Behind each wire entry of a surge protector, this part leads two wires side by side into a spring clamp. In millimetres, depth runs inward from the base's end face, height from the underside of the clamp's copper roof.

- Entry window: 14.4 wide, height −7.8 to 3.2.
- Wires: 0.5 to 10 mm², gauge 5.3, insulation up to 6.6, stripped 14.
- Roof: two fingers 5.1 wide, centred 4.05 either side of the middle. Its end rises outward at 21° from depth 12 to 5.6.
- Terminal: 13.2 wide; its upright stops the wires at depth 21.7.
- Two clamp springs, 13.3 wide together: backs at depth 2.55 to 3.85, legs rising inward at 40° to the roof at depth 16.6. Loaded backs must not bow inward.
- Housing ribs leave 15.2 across.
- Pushers: their shoes, 2.6 across together, part the two wires from depth 9.6 inward.
- Insert below: tray rims at height −21.3, end wall up to −14.8.
- Strands must not stray sideways; a 12 mm finger must not enter.
- V-0, 55 °C.
- 500,000 a year.

Each wire has to arrive under the middle of its copper finger, so the throats are 8.1 mm apart. They are 5.4 mm across for the 5.3 mm gauge, which also keeps a finger out.

The 6.6 mm bores for the insulation can't have the same spacing. In a 15 mm wide part they would leave 7.5 − 4.05 − 3.3 = 0.15 mm of wall. They sit 7.2 mm apart instead, with 0.6 mm on either side, and each passage slants outward to its throat.

The bores begin to narrow at depth 7.4 mm. There the thickest insulation stops, and 14 mm of bare wire ends 0.3 mm short of the upright.

Cheeks 0.75 mm thick at the root run back past terminal and springs, and keep strands in. A shelf between them reaches from the springs' backs to the upright, and so props the backs against bowing.

It is moulded in unfilled PA6 V0, since the copper and springs carry the clamping force.

The model, in build123d:

```python
"""Wire guide. Two funnels with bores for the insulation. Its cheeks wall in wires and springs, and its shelf props the springs' backs.

x runs outward and z up: the brief's depth is 45 - x, and its height is z - 39.3. y is 0 midway between the wires.
"""

from math import cos, radians, sin, tan
from build123d import *

DRAFT = 0.5
PLAY = 0.2
CUT = Mode.SUBTRACT
RIM_Z = 18
APRON_Z = 24.5
BAR_T = 1.2
UPRIGHT_X = 22.7
ROOF_Z = 39.3
ROOF_TOP, CAGE_X = ROOF_Z + BAR_T, UPRIGHT_X + BAR_T / 2
GUIDE_X, GUIDE_W, GUIDE_TOP, CHEEK, SHELF_Z = (35.6, 41.7, 43.3), 15, 45, 0.75, (21.8, 23)
BORE_Y, BORE_Z, THROAT, THROAT_Y = 3.6, 36.9, 5.4, 4.05
THROAT_Z = ROOF_Z - 0.05 - THROAT / 2
FUNNEL = [(GUIDE_X[2], BORE_Y, BORE_Z + 0.3, 6.7, 10, 1.5), (41.9, BORE_Y, BORE_Z, 6.68, 6.68, 3.2), (37.6, BORE_Y, BORE_Z, 6.6, 6.6, 3.16),
          (GUIDE_X[0], THROAT_Y, THROAT_Z, THROAT, THROAT, 2.56)]  # x, y, z, width, height, corner radius
CLAMP_T = 0.7
HELPER_T = 0.6
CLAMP_ANGLE = 40
BACK_X = 42.45
TIP_X = 28.4
SHELF_X = BACK_X - CLAMP_T - HELPER_T - 0.1
SIN, COS, TAN = (f(radians(CLAMP_ANGLE)) for f in (sin, cos, tan))


def span(middle, size):
    return middle - size / 2, middle + size / 2


def sided(sign, pair):
    return sign * pair[0], sign * pair[1]


def patch(u, v, mode=Mode.ADD):
    """A rectangle between two pairs of limits, in the open sketch."""
    with Locations((sum(u) / 2, sum(v) / 2)):
        Rectangle(abs(u[1] - u[0]), abs(v[1] - v[0]), mode=mode)


def block(way, x, y, z, mode=Mode.ADD, r=0, taper=DRAFT):
    """A rib or pocket in the open part. Along `way` it narrows from the first limit to the second."""
    plane, u, v, (root, tip) = {"x": (Plane.YZ, y, z, x), "y": (Plane.ZX, z, x, y), "z": (Plane.XY, x, y, z)}[way]
    with BuildPart() as prism:
        with BuildSketch(plane.offset(root)) as outline:
            patch(u, v)
            if r:
                fillet(outline.vertices(), r)
        extrude(amount=tip - root)
        if taper:
            draft(prism.faces().filter_by(plane, reverse=True), plane.offset(root), taper if tip > root else -taper)
    add(prism.part, mode=mode)


def over_leg(x):
    """The point at x that lies just clear of the clamp spring's leg."""
    return x, ROOF_Z + 0.25 - (x - TIP_X) * TAN


def guide_profile():
    """The wire guide from the side: its face, the block round the bores, and the apron in front of the springs."""
    throat, back, face = GUIDE_X
    top, bottom = span(BORE_Z, 8.1)[::-1]
    with BuildSketch(Plane.XZ) as profile:
        Polygon((face, APRON_Z), (face, GUIDE_TOP), (back, GUIDE_TOP), (back, top), (38, top - 0.05), (throat, ROOF_Z + 0.8), over_leg(throat),
                (throat + 0.8, bottom + 0.05), (back, bottom), over_leg(back), over_leg(BACK_X + 0.05), (BACK_X + 0.05, APRON_Z), align=None)
    return profile.sketch


def funnels():
    with BuildPart() as pair:
        for k in (-1, 1):
            for x, y, z, width, height, radius in FUNNEL:
                with BuildSketch(Plane.YZ.offset(x)), Locations((k * y, z)):
                    RectangleRounded(width, height, radius)
            loft(ruled=True)
    return pair.part


face, cheek_x = GUIDE_X[2], UPRIGHT_X - 0.4
with BuildPart() as guide:
    extrude(guide_profile(), GUIDE_W / 2, both=True)
    for k in (-1, 1):
        for tip, root, z in ((cheek_x, BACK_X - PLAY, (RIM_Z + PLAY, ROOF_TOP - PLAY)), (37.6, BACK_X + 0.1, (APRON_Z, GUIDE_TOP))):
            block("x", (root, tip), sided(k, (GUIDE_W / 2 - CHEEK, GUIDE_W)), z)
    block("x", (SHELF_X, CAGE_X), span(0, GUIDE_W), SHELF_Z)
    block("x", (face, cheek_x), span(0, GUIDE_W), (RIM_Z, GUIDE_TOP), Mode.INTERSECT, taper=0)
    add(funnels(), mode=CUT)

result = guide.part
```
